- Sets the spring force on a filament feeder's lever, by hand, and comes out for cleaning.
- Datum: the mouth of an M3 threaded brass insert, 5 mm deep with free room to 8 mm; distances back toward the user.
- Lever: underside at 5.8 mm, with a slot 4.1 mm wide.
- On the lever lies a washer 0.5 mm thick. Its sleeve, 4.3 mm outside, 3.7 mm inside and 2.5 mm long, points to the user.
- Spring, between washer and screw head: 4.6 mm inside, 6.4 mm outside, 13.4 mm free, solid at 6.3 mm, 7.9 N/mm.
- Wanted: 30 N as normally set, with the spring 9.6 mm long, and a firm limit near 37 N.
- Opening the lever must never close the coils.
- Indoor use; 2,000 a year.

One turned piece of 42CrMo4 steel, blackened, is handle, spring guide and stop together.

The head is 11.1 mm across and 3.3 mm high, with 35 straight ridges for the fingers. Under it, a collar 4.3 mm across and 5 mm long centres the spring with 0.3 mm of play. The washer's sleeve meets this collar at a spring length of 5 + 2.5 = 7.5 mm, which is 1.2 mm before the coils close, wherever the screw is set.

The 3.5 mm shank ends 15 mm from the head, in a shoulder wider than the thread. At the normal setting it stands 0.9 mm off the insert. Turned in until it seats, it shortens the spring to 8.7 mm, which gives 37 N.

The M3 thread is 5.7 mm long, and 4.6 mm of it is engaged as normally set. A relief 2.3 mm across lets the thread run out before the shoulder, and the tip is chamfered to find the insert.

The model, in FreeCAD:

```python
"""Thumbscrew, from the underside of its head, with z toward the tip; as normally set, the insert's mouth lies at z = 15.9."""

import math
import FreeCAD as App
import Part
from FreeCAD import Vector

M3 = 3
HEAD_H = 3.3
RIDGE_MODULE, RIDGES = 0.3, 35  # the head's straight knurl is cut with a gear hob of module 0.3
HEAD_D = RIDGE_MODULE * (RIDGES + 2)
SCREW_L, SHANK_D, SHANK_L, RELIEF_D, RELIEF_L = 22, 3.5, 15, 2.3, 1.3
GUIDE_D = 4.3
STOP_L = 5
EDGE = 0.5


def involute(module, teeth, backlash, shift=0):
    """Outline of a spur gear of 20 degrees, with a tooth on +x."""
    pressure, pitch = math.radians(20), module * teeth / 2
    base, root, tip = pitch * math.cos(pressure), pitch + (shift - 1.25) * module, pitch + (shift + 1) * module
    start = max(base, root)

    def flank(r, tooth, side):
        roll = math.acos(min(base / r, 1))
        half = ((math.pi / 2 + 2 * shift * math.tan(pressure)) * module - backlash) / (2 * pitch) + math.tan(pressure) - pressure - math.tan(roll) + roll
        angle = 2 * math.pi * tooth / teeth + side * half
        return Vector(r * math.cos(angle), r * math.sin(angle), 0)

    outline = []
    for k in range(teeth):
        if root < base:
            outline.append(Part.LineSegment(flank(root, k, -1), flank(base, k, -1)))
        outline += [
            Part.Arc(flank(start, k, -1), flank(pitch, k, -1), flank(tip, k, -1)),
            Part.Arc(flank(tip, k, -1), flank(tip, k, 0), flank(tip, k, 1)),
            Part.Arc(flank(tip, k, 1), flank(pitch, k, 1), flank(start, k, 1)),
        ]
        if root < base:
            outline.append(Part.LineSegment(flank(base, k, 1), flank(root, k, 1)))
        outline.append(Part.Arc(flank(root, k, 1), flank(root, k + 0.5, 0), flank(root, k + 1, -1)))
    return Part.Wire([curve.toShape() for curve in outline])


head = Part.makeCylinder(HEAD_D / 2, HEAD_H, Vector(0, 0, -HEAD_H))
head = head.makeChamfer(EDGE, [e for e in head.Edges if isinstance(e.Curve, Part.Circle)])
head = head.common(Part.Face(involute(RIDGE_MODULE, RIDGES, 0)).extrude(Vector(0, 0, -HEAD_H)))

guide = Part.makeCylinder(GUIDE_D / 2, STOP_L)
# its shoulder seats on the insert at the tightest setting, where the lever still opens
shank = Part.makeCylinder(SHANK_D / 2, SHANK_L - STOP_L, Vector(0, 0, STOP_L))
relief = Part.makeCylinder(RELIEF_D / 2, RELIEF_L, Vector(0, 0, SHANK_L))
thread = Part.makeCylinder(M3 / 2, SCREW_L - SHANK_L - RELIEF_L, Vector(0, 0, SHANK_L + RELIEF_L))
thread = thread.makeChamfer(0.4, [max(thread.Edges, key=lambda e: e.CenterOfMass.z)])

result = head.multiFuse([guide, shank, relief, thread]).removeSplitter()
Part.show(result)
```
